On a tracked robot, a sliding fork sits between two frame plates and is clamped to the outer one by two M10 bolts a side. The inner frame plate must stay out of that clamp, or tightening would bend it. Design the piece that carries each bolt's force past it. Count from the fork's inner face, along the bolt: the inner frame plate starts at 2 mm and ends at 10 mm, and has a 19.5 mm hole on the bolt's axis. The lock nut, 16 mm across flats, comes after it. The bolt passes the fork through a slot 10.5 mm wide and is drawn up to 18 kN. Mud and water get in. 400 a year.

A plain sleeve through the hole does it. It rests on the fork and stands proud of the frame plate, so the nut bears on the sleeve and never on the plate. With the plate ending at 10 mm, I make it 11 mm long, which leaves 1 mm under the nut.

The outside is 19 mm, with 0.25 mm of air all round in the 19.5 mm hole, and the bore is 10.5 mm for the M10 bolt. Both ends are chamfered 0.4 mm, so the end face measures 18.2 by 11.3 mm, or 160 mm². The nut's own face may be only 14.6 mm across, so just 67 mm² of that bears under it, with 268 MPa at 18 kN. On the fork about 80 mm² bears, beside the slot, with 225 MPa. C45 still stands both.

It is turned and drilled from bar, then zinc-plated against the wet.

The part in build123d (millimetres):

```python
"""Clamp sleeve."""

from math import dist
from build123d import *

PIN_BORE = 10.5
CLAMP_SLEEVE_D = 19
CLAMP_SLEEVE_L = 11


def broken(profile):
    """The corners of a turned profile; one given as (r, z, c) is chamfered by c."""
    out = []
    for before, p, after in zip(profile[-1:] + profile[:-1], profile, profile[1:] + profile[:1]):
        out += [p] if len(p) == 2 else [tuple(p[i] + (q[i] - p[i]) * p[2] / dist(p[:2], q[:2]) for i in (0, 1)) for q in (before, after)]
    return out


def outline(points):
    """A flat face; a corner given as (x, y, r) is rounded."""
    points = [p for p, q in zip(points, points[1:] + points[:1]) if dist(p[:2], q[:2]) > 1e-6]
    if sum(p[0] * q[1] - p[1] * q[0] for p, q in zip(points, points[1:] + points[:1])) < 0:
        points = points[::-1]
    face = Face(Wire.make_polygon([p[:2] for p in points]))
    for p in points:
        if len(p) == 3 and p[2]:
            face = face.fillet_2d(p[2], [min(face.vertices(), key=lambda v: dist((v.X, v.Y), p[:2]))])
    return face


def turned(profile, at=Location(), mode=Mode.ADD):
    revolve(at * (Plane.XZ * outline(broken(profile))), Axis.Z.located(at), mode=mode)


def ring(bore, outside, z0, z1, edge=0):
    return [(r / 2, z, edge)[:3 if edge and r else 2] for r, z in ((bore, z0), (outside, z0), (outside, z1), (bore, z1))]


CLAMP_SLEEVE = ring(PIN_BORE, CLAMP_SLEEVE_D, 0, CLAMP_SLEEVE_L, 0.4)

# It passes through the inner frame plate, so that a fork bolt clamps the fork to the outer plate alone
with BuildPart() as sleeve:
    turned(CLAMP_SLEEVE)

result = sleeve.part
```
